The forearm carries a welding robot's wrist and both wrist motors. Datum: x along the roll axis from the elbow, y left, z up.

- Root flange, x = 161: spigot 60 x 4; M6 at (y, z) = (40, ±40) and (-13, ±54.5); pin 5 at (-50, 0).
- Bend reducer, axis along y at x = 637: shoulder y = -80, body 76, spigot 50, eight M3 on 68. The wrist swings from y = -68 leftward.
- Motors, 40 square, enter the right side (y = -88) at x = 283.5 and 357.2, z = -19; plate threads M4, 28 each side.
- Belt cover, same side: M4 at (x, z) = (256, 34), (360, 34), (465, 34), (596, ±35).
- Hatch, y = -28: M4 at x = 416 and 454, z = ±34.
- Mark plate, y = 49: M4 at x = 205.
- Underside: M4 at x = 222, 287 and 328, y = -64, closed by M4 x 6 screws.
- Zero mark of the wrist joint: 2 mm, on the end face at x = 680, y = -73.
- A 26 mm torch cable enters on the axis and must arch freely to the wrist.
- 900 N at the wrist, any direction; low mass.

A closed box at the root and an open side at the wrist suit a casting: A356-T6, sand cast round one core, with 6 mm walls and 8 mm on the machined side.

From the root the section is a box 98 mm high, with its two left edges cut off, that holds cable and motors. From x = 380 it opens to the left, so the cable can arch out. Beyond x = 522 only an 18 mm solid arm remains on the right, beside the wrist.

Where that arm starts, 900 N has a lever of up to 140 mm: 126 N m over about 5,000 mm³ gives 25 MPa, which the alloy would take even without heat treatment. The ring round the reducer's seat is thinner and must be load tested.

The four M6 lie outside the skin, on lugs and ears with milled seats, so a straight driver reaches them. The root moment of 900 N × 476 mm = 430 N m pulls about 3.5 kN on one screw. Each is tightened to 7 kN, so that the joint stays shut. Under a 10 mm head, on 44 mm², that presses 160 MPa: too much for the alloy as cast, so the casting is heat treated to T6.

Two 11 mm holes in the slope let the core sand out and are plugged. Three M4 threads lie underneath.

The part in CadQuery (millimetres):

```python
"""Forearm."""

import math
import cadquery as cq

FOREARM_L = 637
DRAFT = math.tan(math.radians(1.2))
LEAD_IN = 0.5
STOCK = 3  # left on cast faces that are machined
CLEAR = {3: 3.4, 4: 4.5, 5: 5.5, 6: 6.6, 8: 9, 10: 11, 12: 13.5, 16: 18}


def left(y, x=0, z=0):
    """A face that looks to +y; its spots are (x, -z)."""
    return cq.Workplane(cq.Plane((x, y, z), (1, 0, 0), (0, 1, 0)))


def right(y, x=0, z=0):
    """A face that looks to -y; its spots are (x, z)."""
    return cq.Workplane(cq.Plane((x, y, z), (1, 0, 0), (0, -1, 0)))


def ahead(x, y=0, z=0):
    """A face that looks to +x; its spots are (y, z)."""
    return cq.Workplane(cq.Plane((x, y, z), (0, 1, 0), (1, 0, 0)))


def behind(x, y=0, z=0):
    """A face that looks to -x; its spots are (y, -z)."""
    return cq.Workplane(cq.Plane((x, y, z), (0, 1, 0), (-1, 0, 0)))


def drilled(face, spots, d, depth):
    return face.pushPoints(spots).circle(d / 2).extrude(-depth)


def seat(face, d, depth):
    lead_in = cq.Solid.makeCone(d / 2 + LEAD_IN, d / 2, LEAD_IN, face.plane.origin, -face.plane.zDir)
    return face.circle(d / 2).extrude(-depth).union(lead_in)


def hull(corners):
    """A point and the outward normal of each face of the convex body through corners."""
    points = [cq.Vector(*corner) for corner in corners]
    faces = []
    for i, a in enumerate(points):
        for j, b in enumerate(points[:i]):
            for c in points[:j]:
                normal = (b - a).cross(c - a)
                if normal.Length < 1e-6:
                    continue
                normal = normal.normalized()
                heights = [(p - a).dot(normal) for p in points]
                if max(heights) > 1e-6:
                    if min(heights) < -1e-6:
                        continue
                    normal = -normal
                if all((normal - other).Length > 1e-6 for _, other in faces):
                    faces.append((a, normal))
    return faces


def faceted(corners, radius=0, parting=None):
    """A convex body through corners, with rounded edges and draft from the parting, which is a height in y."""
    facets = []
    for at, normal in hull(corners):
        if parting is not None and abs(normal.y) < DRAFT / 2:
            at = cq.Vector(at.x, parting, at.z)
            facets += [(at, (normal + cq.Vector(0, lean, 0)).normalized()) for lean in (DRAFT, -DRAFT)]
        else:
            facets.append((at, normal))
    body = cq.Workplane().box(2000, 2000, 2000)
    for at, normal in facets:
        facet = cq.Plane(at - normal * radius, normal=normal)
        body = body.cut(cq.Workplane(facet).rect(6000, 6000).extrude(4000))
    if radius:
        # the outer skin of a shell grown around the smaller body has the rounded edges
        shells = body.solids().val().shell([], radius).Shells()
        body = cq.Workplane(obj=cq.Solid.makeSolid(max(shells, key=lambda s: s.Area())))
    return body


FORE_X = 161
ROOT_SPOTS = [(40, 40), (40, -40), (-13, 54.5), (-13, -54.5)]  # all outside the forearm's skin, where a straight driver reaches them
FORE_HALF, FORE_CHAMFER, FORE_WALL, FORE_OUTER, FORE_PARTING, FORE_INNER = 49, 27, 6, -88, -70, -28
ROOT_T, BARREL_R, MOUTH = 9, 43, [(372, 60), (380, 18), (410, FORE_INNER), (490, FORE_INNER), (522, FORE_PARTING), (700, FORE_PARTING), (700, 60)]
FORE_SIDE = right(FORE_OUTER)
ROOT_SEAT = seat(behind(FORE_X), 60, ROOT_T + 1)
ROOT_HOLES = drilled(behind(FORE_X), ROOT_SPOTS, CLEAR[6], ROOT_T + 1)
ROOT_EAR, EAR_EDGE = [(-70, 44), (-70, 61.5), (-7, 61.5), (1, 44)], [(-71, 49.3), (-6, 62.5)]  # for the two inner root screws; milled back to this edge
NOTCH_W, NOTCH_Y, NOTCH_Z = 6, 33.5, 34.5  # milled seats for the heads of the two outer root screws
EAR_SEAT_X, EAR_SEAT_END, EAR_CUTTER = FORE_X + ROOT_T - 1, ROOT_SPOTS[2][0] - 6, (36, 4)  # a T-slot cutter faces the seats of the two inner ones
LUG_CAST_X, EAR_CAST_X = FORE_X + ROOT_T + 5, EAR_SEAT_X + 3.5  # their faces as cast, at the parting; past the draft, 2 to 3 of stock lie on each seat
ROOT_PIN_SEAT = drilled(behind(FORE_X), [(-50, 0)], 5.05, ROOT_T + 1)
MOUTH_SLOPE = cq.Workplane(cq.Plane((*MOUTH[3], 0), (0, 0, 1), (MOUTH[3][1] - MOUTH[4][1], MOUTH[4][0] - MOUTH[3][0], 0)))
CORE_VENTS = drilled(MOUTH_SLOPE, [(30, 23), (-30, 23)], 11, 30)  # square to the slope; the core's sand is shaken out through them
BEND_D = 76
BEND_SPIGOT = 50
BEND_SEAT_Y = -80
BEND_ROOM = drilled(left(FORE_PARTING, FOREARM_L), [(0, 0)], BEND_D + 1, FORE_PARTING - BEND_SEAT_Y)
BEND_SEAT = seat(left(BEND_SEAT_Y, FOREARM_L), BEND_SPIGOT, BEND_SEAT_Y - FORE_OUTER + 1)
BEND_TAPS = left(BEND_SEAT_Y, FOREARM_L).polarArray(68 / 2, 22.5, 360, 8).circle(3 / 2).extrude(FORE_OUTER - BEND_SEAT_Y)
TWIST_MOTOR_X, BEND_MOTOR_X, WRIST_MOTOR_Z = 283.5, 357.2, -19  # for belts of 768 and 633; the plates stand 4.7 apart, and each slides 1.5 both ways
PLATE_SPOTS = [(-28, 0), (28, 0)]
MOTOR_PLATE_TAPS = drilled(FORE_SIDE, [(x + u, WRIST_MOTOR_Z) for x in (TWIST_MOTOR_X, BEND_MOTOR_X) for u, _ in PLATE_SPOTS], 4, 10)
BELT_COVER_TAPS = drilled(FORE_SIDE, [(256, 34), (360, 34), (465, 34), (596, 35), (596, -35)], 4, FORE_PARTING - FORE_OUTER)
HATCH_TAPS = drilled(left(FORE_INNER), [(x, z) for x in (416, 454) for z in (-34, 34)], 4, 7)
FORE_TAG_TAP = drilled(left(FORE_HALF, 205), [(0, 0)], 4, FORE_WALL + 1)
# A zero mark. Those on both sides of a joint are lined up to give its encoder the count of turns again
BARREL_MARK = (
    cq.Workplane("XY", origin=(FOREARM_L + BARREL_R, FORE_PARTING - 3, 0))
    .polyline([(0, 0), (0, 1), (-1, 1), (-1 - 1 / math.tan(math.radians(59)), 0)])
    .close()
    .revolve(360, (0, 0), (1, 0))
)
BELLY = cq.Workplane(cq.Plane((0, FORE_PARTING, -FORE_HALF), (1, 0, 0), (0, DRAFT, -1)))
BELLY_TAPS = drilled(BELLY, [(x, -6) for x in (222, 287, 328)], 4, FORE_WALL + 2)


def fore_corners(outer):
    def section(x, y0, half):
        return [(x, y, side * z) for side in (1, -1) for y, z in ((y0, half), (FORE_HALF - FORE_CHAMFER, half), (FORE_HALF, half - FORE_CHAMFER))]

    return section(FORE_X - 20, -68, FORE_HALF) + section(290, outer - 14, FORE_HALF) + section(490, outer - 14, FORE_HALF) + section(FOREARM_L - 6, outer - 14, BARREL_R - 2)


def fore_mouth():
    """What is left open for the torch cable and the wrist."""
    return cq.Workplane("XY").workplane(offset=-60).polyline(MOUTH).close().extrude(120)


def fore_skin():
    barrel = (
        cq.Workplane("XY", origin=(FOREARM_L, 0, 0))
        .polyline([(0, FORE_OUTER - 6), (BARREL_R - 0.5, FORE_OUTER - 6), (BARREL_R, FORE_PARTING), (0, FORE_PARTING)])
        .close()
        .revolve(360, (0, 0), (0, 1))
    )
    body = faceted(fore_corners(FORE_OUTER), 3, FORE_PARTING).union(barrel).cut(fore_mouth())
    lug = [(-60, -48), (-60, 48), (41, 48), (48, 41), (48, -41), (41, -48)]
    body = body.union(faceted([(x, y, z) for x in (FORE_X - 20, LUG_CAST_X) for y, z in lug], parting=FORE_PARTING))
    for side in (1, -1):
        body = body.union(faceted([(x, y, side * z) for x in (FORE_X - 20, EAR_CAST_X) for y, z in ROOT_EAR], parting=FORE_PARTING))
    # the machined faces at the root and the belt side
    return body.intersect(cq.Workplane("XY", origin=(FORE_X, FORE_OUTER, -100)).box(600, 200, 200, centered=False))


def fore_room():
    side = FORE_HALF - FORE_WALL
    section = [(FORE_OUTER + 8, -side + 1), (19, -side + 2), (side, -19), (side, 19), (19, side - 2), (FORE_OUTER + 8, side - 1)]
    body = faceted([(x, max(y, y0), z) for x, y0 in ((FORE_X + ROOT_T, -66), (240, -80), (484, -80)) for y, z in section], 4)
    under_mouth = (
        cq.Workplane("XY")
        .workplane(offset=-60)
        .polyline([(402, 60), (402, FORE_INNER - FORE_WALL), (500, FORE_INNER - FORE_WALL), (500, 60)])
        .close()
        .extrude(120)
    )
    hatch = left(FORE_INNER - 10, 447).rect(50, 52).extrude(14).edges("|Y").fillet(6)
    root = ahead(FORE_X - 10).circle((60 - 2 * STOCK) / 2).extrude(30)
    return body.cut(under_mouth).union(hatch).union(root)


part = fore_skin().cut(fore_room())
for x in (TWIST_MOTOR_X, BEND_MOTOR_X):
    part = part.cut(right(FORE_OUTER, x, WRIST_MOTOR_Z).rect(45, 42).extrude(-10).edges("|Y").fillet(4.5))
for side in (1, -1):
    edge = [(y, side * z) for y, z in (*EAR_EDGE, (EAR_EDGE[0][0], EAR_EDGE[1][1]))]
    part = part.cut(ahead(FORE_X).polyline(edge).close().extrude(EAR_CAST_X + 0.5 - FORE_X))
part = part.cut(
    left(FORE_HALF)
    .pushPoints([(FORE_X + ROOT_T + NOTCH_W / 2, side * (NOTCH_Z + 12)) for side in (1, -1)])
    .slot2D(24 + NOTCH_W, NOTCH_W, 90)
    .extrude(NOTCH_Y - FORE_HALF)
)
d, width = EAR_CUTTER
part = part.cut(
    ahead(EAR_SEAT_X + width)
    .pushPoints([(EAR_SEAT_END + d / 2, side * (FORE_HALF + d / 2)) for side in (1, -1)])
    .slot2D(2 * d, d)
    .extrude(-width)
)
for holes in (ROOT_SEAT, ROOT_HOLES, CORE_VENTS, BEND_ROOM, BEND_SEAT, BEND_TAPS, MOTOR_PLATE_TAPS, BELT_COVER_TAPS, HATCH_TAPS, FORE_TAG_TAP, ROOT_PIN_SEAT, BARREL_MARK, BELLY_TAPS):
    part = part.cut(holes)

result = part
```
